- Keeps a levelling link and a gas spring apart on a shared pivot pin, at the knee of a folding mast.
- Pin: 11.97 mm across.
- Datum: the link's outer face. The link's bush is flush with it, 14 mm across. The gas spring's eye, 10 mm wide and 22 mm across, begins 7.7 mm further out.
- Both neighbours turn on the pin, by about 90 and 80 degrees, each time the mast moves. Neither may be clamped.
- Side thrust is slight.
- Outdoors, never greased. 100 a year.

Two parts turn against this ring at different rates, without grease, in the rain. Acetal slides dry on metal, does not corrode and spares the link's paint, and it turns cleanly from bar.

The ring is 6.9 mm long in a gap of 7.7 mm. The 0.8 mm left over keeps link and eye free, yet they cannot touch. At 18 mm outside it reaches past the 14 mm bush and bears on the link itself, and it stays inside the eye's 22 mm. The 12.2 mm bore runs loosely on the pin, so the ring can turn with either neighbour. Half-millimetre chamfers take the sharp edge off its outside.

The part in CadQuery (millimetres):

```python
"""Knee spacer."""

import cadquery as cq

LEAD = 0.5  # lead-in chamfer
LINK_T = 12
LINK_X = 239.3
SPRING_X = 264
EYE_W = 10

EYE_X0 = SPRING_X - EYE_W / 2 - 0.3
LINK_OUT = LINK_X + LINK_T + 0.5

result = (
    cq.Workplane("XY")
    .circle(18 / 2)
    .extrude(EYE_X0 - LINK_OUT)
    .edges("%CIRCLE")
    .chamfer(LEAD)
    .faces(">Z")
    .workplane()
    .hole(12.2)
)
```
